Yearly need: 100. The part holds the drive that rolls a robot's hand, and lets that drive tilt 45 degrees each way in the forearm's fork.

The datum is the point where the tilt axis (side to side) crosses the drive's axis (front to back). The drive's case is 40 mm in diameter, less 0.12 mm. It begins 9.5 mm in front of the datum and runs backwards, with M2 threads round its side every 45 degrees, 7.5 mm behind its front edge. The fork's two cheeks have inner faces 54 mm apart. Each is 5 mm thick and holds a plain bush of 8 mm bore.

On one side a link with a 6 mm hole tilts the part. Its hole is 15 mm behind the tilt axis, and it runs between 22.75 and 26.75 mm from the middle. It is 9 mm wide and stays parallel to the fork, so at 45 degrees its edge comes within 6.1 mm of the tilt axis. It pushes or pulls with up to 1.8 kN. The hand's bracket passes 36 mm below the drive's axis.

The drive fills the middle, so no shaft can cross it. The part is therefore a collar with a stub on each side, milled from one block of 7075. Separate pins would have only 2.5 mm of wall to sit in.

The collar is 45 mm wide, 46 mm high and 29.5 mm long, bored 40 mm. Its 14 mm corners keep it well clear of the hand's bracket. Two countersunk M2 screws, above and below, hold the case.

Each stub has a 12 mm shoulder that stops 0.1 mm short of the cheek and centres the part, then an 8 mm journal as long as the bush. At full tilt the shoulder clears the link's edge by only 0.1 mm, so it can't be thicker. The stub beside the link takes about 1.65 kN. Its bush is centred 2.6 mm from the shoulder, so it bends to about 87 MPa.

The link's pin, 5.95 mm in diameter, is milled in the same block, which fixes its 15 mm distance from the stubs. It takes the link's whole 1.8 kN about 2.1 mm from its root and bends to about 185 MPa, over twice the stub's stress but well below the yield of 7075-T6, which is over 400 MPa.

The part in build123d (millimetres):

```python
"""Wrist gimbal. A collar for the roll drive, on two trunnions."""

import math
from dataclasses import dataclass, replace
from build123d import *

X, Y, Z = Vector(1, 0, 0), Vector(0, 1, 0), Vector(0, 0, 1)
WRIST_CRANK = 15
LEAD_IN = 0.5
SLIP = 0.04  # pilots and bonded seats; it comes off the shaft
BEARING_PRESS = 0.01  # the middle of seat M6 and of journal m5, for bearings with C3 play
CAP = "ISO4762"
FLAT = "ISO10642"
BEARINGS = {6800: (10, 19, 5), 6803: (17, 26, 5), 6805: (25, 37, 7)}  # ISO 15: bore, outside, width


@dataclass(eq=False)
class Module:
    """A hollow strain-wave joint. Its output face is z = 0, and the rest lies below."""
    name: str
    band: float  # the reducer's ring
    case: float
    length: float
    collar: float  # outside of a link's ring round the case
    flange: float
    flange_t: float
    pilot: float
    bolts: tuple  # output: circle, thread, count
    dowel: tuple
    ring_t: float
    ring_count: int  # screws into the case, whose friction carries the peak torque
    hub: float
    hub_t: float
    stator: float
    rotor: float
    stack: float
    brake_t: float
    bearing: int
    tube: tuple  # bore, outside
    case_screw: float
    side_screw: tuple  # thread, length, distance behind the ring
    cover_screw: tuple  # kind, thread, length, grip
    board: tuple  # diameter, screw circle, thread, thickness
    gear: tuple  # reducer size, ratio
    torque: tuple  # rated and peak, N m
    grams: tuple  # ring, flexspline, wave generator, stator, rotor

    def __post_init__(self):
        self.journal, self.seat, self.width = BEARINGS[self.bearing]
        self.tight, self.room = self.seat - BEARING_PRESS, self.stator + 1
        self.wall_circle = (self.case + self.room) / 2
        self.z_hub = -self.flange_t
        self.z_ring = self.z_hub - RUNNING_GAP
        self.z_case = self.z_ring - self.ring_t
        self.z_wave = self.z_hub - self.hub_t - 1
        self.z_side = self.z_case - self.side_screw[2]
        self.z_bearing = self.z_case - SEAL_ROOM
        self.z_motor = self.z_bearing - self.width
        self.z_stator = self.z_motor - 1
        self.z_brake = self.z_stator - self.stack - 1
        self.z_shield = self.z_brake - self.brake_t
        self.z_encoder = self.z_shield - self.width - 1
        self.z_tube = self.z_encoder - 3.2
        self.z_board = self.z_encoder - ENCODER_ROOM
        self.z_cover = COVER_T - self.length


RUNNING_GAP = 0.5
SEAL_ROOM = 2.5
ENCODER_ROOM = 4.5
COVER_T = 2.5
S = Module("S", band=42, case=40, length=48, collar=46, flange=36, flange_t=3, pilot=10, bolts=(20, 2.5, 4), dowel=(2.5, 8), ring_t=9, ring_count=6, hub=28, hub_t=4,
           stator=30, rotor=19, stack=8, brake_t=0, bearing=6800, tube=(6, 7), case_screw=2, side_screw=(2, 6, 7.5), cover_screw=(CAP, 1.6, 4, 0.8),
           board=(30, 24.5, 1.6, 1), gear=(11, 100), torque=(6, 19), grams=(34, 16, 9, 24, 8))
FORK_HALF = 27
FORK_T = 5
GIMBAL_HALF = 22.5
ROLL_FACE = 22
WRIST_PIVOT, WRIST_PIN = 8, 6
ADD = Mode.ADD
CUT = Mode.SUBTRACT
HERE = Location()


def polar(radius, degrees):
    return radius * math.cos(math.radians(degrees)), radius * math.sin(math.radians(degrees))


def frame(origin, z, x=None):
    return Location(Plane(origin=origin, z_dir=z, x_dir=x))


def point(place, x=0, y=0, z=0):
    return (place * Pos(x, y, z)).position


def way(place, direction=Z):
    return point(place, *direction) - place.position


def joined(arcs):
    """A face inside arcs (start, middle, end) and the straight lines between them."""
    edges = []
    for (start, middle, end), following in zip(arcs, arcs[1:] + arcs[:1]):
        if (end - start).length > 1e-4:
            edges.append(Edge.make_three_point_arc(start, middle, end))
        if (following[0] - end).length > 1e-4:
            edges.append(Edge.make_line(end, following[0]))
    return Face(Wire(edges))


def outline(*corners, r=0):
    """A polygon of corners (u, v) or (u, v, radius); r rounds those that name no radius."""
    points, arcs = [Vector(c[0], c[1]) for c in corners], []
    for k, (p, corner) in enumerate(zip(points, corners)):
        radius = corner[2] if len(corner) > 2 else r
        a, b = (points[k - 1] - p).normalized(), (points[(k + 1) % len(points)] - p).normalized()
        half = math.radians(a.get_angle(b)) / 2
        leg = radius / math.tan(half)
        arcs.append((p + a * leg, p + (a + b).normalized() * (radius / math.sin(half) - radius), p + b * leg) if radius else (p, p, p))
    return joined(arcs)


def disc(d, u=0, v=0):
    return Face(Wire.make_circle(d / 2, Plane((u, v, 0))))


def box(u0, u1, v0, v1, r=0):
    return outline((u0, v0), (u1, v0), (u1, v1), (u0, v1), r=r)


def along_x(sketch, x0, x1, mode=ADD, at=HERE):
    """Extrudes a sketch in (y, z)."""
    extrude(at * Location(Plane.YZ.offset(x0)) * sketch, x1 - x0, dir=way(at, X), mode=mode)


def along_y(sketch, y0, y1, mode=ADD, at=HERE):
    """Extrudes a sketch in (x, z)."""
    extrude(at * Location(Plane.XZ.offset(-y0)) * sketch, y1 - y0, dir=way(at, Y), mode=mode)


def turned(*corners, mode=ADD, at=HERE):
    """Revolves a profile of corners (diameter, z) or (diameter, z, chamfer) about z."""
    points, profile = [Vector(c[0] / 2, 0, c[1]) for c in corners], []
    for k, (p, corner) in enumerate(zip(points, corners)):
        beside = points[k - 1], points[(k + 1) % len(points)]
        profile += [p + (q - p).normalized() * corner[2] for q in beside] if len(corner) > 2 else [p]
    revolve(at * Face(Wire.make_polygon(profile)), Axis(at.position, way(at)), mode=mode)


def bore(d, z0, z1, at=HERE, lead=(1, 1)):
    """Cuts a bore from z0 up to z1, with a lead-in at the ends named."""
    low = [(d + 2 * LEAD_IN, z0), (d, z0 + LEAD_IN)] if lead[0] else [(d, z0)]
    high = [(d, z1 - LEAD_IN), (d + 2 * LEAD_IN, z1)] if lead[1] else [(d, z1)]
    turned((0, z0), *low, *high, (0, z1), mode=CUT, at=at)


PITCH = {1.6: 0.35, 2: 0.4, 2.5: 0.45, 3: 0.5, 4: 0.7, 5: 0.8, 6: 1, 8: 1.25, 10: 1.5, 12: 1.75}  # ISO 261
CLEARANCE = {1.6: 1.8, 2: 2.4, 2.5: 2.9, 3: 3.4, 4: 4.5, 5: 5.5, 6: 6.6, 8: 9, 10: 11, 12: 13.5}  # ISO 273
COUNTERBORE = {1.6: 3.3, 2: 4.5, 2.5: 5, 3: 6, 4: 7.5, 5: 9, 6: 11}  # the head has at least the shank's room


@dataclass(frozen=True)
class Hole:
    at: Vector
    along: Vector
    d: float
    depth: float
    tap: float = 0
    tap_depth: float = 0
    countersink: float = 0
    flat: bool = False  # a counterbore
    reamed: bool = False
    through: bool = False


@dataclass(frozen=True)
class Screws:
    """A pattern of screws: the seats of their heads, and the grip from there to the thread."""
    kind: str
    d: float
    length: float
    grip: float
    seats: list

    def at(self, place):
        return replace(self, seats=[place * seat for seat in self.seats])

    def only(self, *which):
        return replace(self, seats=[self.seats[k] for k in which])

    def clear(self, sunk=0, skip=0, wide=0):
        """Clearance holes, with the heads sunk below the face; skip: what other pieces take of the grip."""
        cone = round(2.24 * self.d + 0.04, 1) if self.kind == FLAT and not skip else 0
        holes = [Hole(point(s, z=-skip), -way(s), CLEARANCE[self.d], self.grip - skip, countersink=cone, through=True) for s in self.seats]
        return [Hole(point(s, z=sunk), -way(s), wide or cone or COUNTERBORE[self.d], sunk, flat=True) for s in self.seats if sunk] + holes

    def tapped(self, through=0):
        """The threads; through: the wall that they pass."""
        pitch = PITCH[self.d]
        thread = through or math.ceil(2 * (self.length - self.grip + 1.5 * pitch)) / 2
        depth = through or math.ceil(2 * (thread + 1.6 * pitch)) / 2
        return [Hole(point(s, z=-self.grip), -way(s), round(self.d - pitch + 1e-3, 2 if self.d < 3 else 1), depth, self.d, thread, through=bool(through)) for s in self.seats]


def radial(d, z, angles):
    return [frame((*polar(d / 2, a), z), (*polar(1, a), 0)) for a in angles]


def drilled(part, *patterns, unmilled=None):
    """The finished piece; it keeps its list of holes, and its shape before them."""
    blank, holes, tools = part.part, [h for pattern in patterns for h in pattern], []
    for h in holes:
        depth = h.depth + 0.3 * h.through
        steps = [(h.d, -0.3), (h.d, depth)]
        if h.tap:
            steps = [(h.tap, -0.3), (h.tap, depth)] if h.through else [(h.tap, -0.3), (h.tap, h.tap_depth), (h.d, h.tap_depth), (h.d, depth)]
        elif h.countersink:
            steps = [(h.countersink, -0.3), (h.countersink, 0), (h.d, (h.countersink - h.d) / 2), (h.d, depth)]
        profile = Wire.make_polygon([(0, 0, -0.3), *[(d / 2, 0, z) for d, z in steps], (0, 0, depth)])
        tools.append(frame(h.at, h.along) * Rot(0, 0, 20) * Solid.revolve(Face(profile), 360, Axis.Z))
    piece = Part(blank.solids())
    for flat in (True, False):
        batch = [tool for tool, h in zip(tools, holes) if h.flat == flat]
        piece = Part(piece.cut(*batch).solids()) if batch else piece
    piece.blank, piece.holes, piece.unmilled = blank, holes, unmilled
    return piece


def side_screws(m, angles=(90, 180, 270)):
    """Through a link's collar into the case."""
    return Screws(FLAT, *m.side_screw[:2], (m.collar - m.case) / 2, radial(m.collar, m.z_side, angles))


FORK_OUT = FORK_HALF + FORK_T
WRIST_ROLL_AT = frame((0, -ROLL_FACE, 0), -Y, Z)  # from the wrist's centre


def thread(male, d, z0, z1, pitch=None):
    return {"male": male, "d": d, "pitch": pitch or PITCH[d], "from": [0, 0, z0], "to": [0, 0, z1]}


front = -ROLL_FACE - S.z_case
with BuildPart() as gimbal:
    along_y(box(-GIMBAL_HALF, GIMBAL_HALF, -S.collar / 2, S.collar / 2, r=14), front, 20)
    along_x(disc(WRIST_PIVOT + 4), 0.1 - FORK_HALF, FORK_HALF - 0.1)
    along_x(disc(WRIST_PIVOT - SLIP), -FORK_OUT, FORK_OUT)
    along_x(disc(WRIST_PIN - 0.05, WRIST_CRANK, 0), GIMBAL_HALF, GIMBAL_HALF + 4)
    bore(S.case, -ROLL_FACE - 20, S.z_case, WRIST_ROLL_AT)

result = drilled(gimbal, side_screws(S, (0, 180)).at(WRIST_ROLL_AT).clear())
```
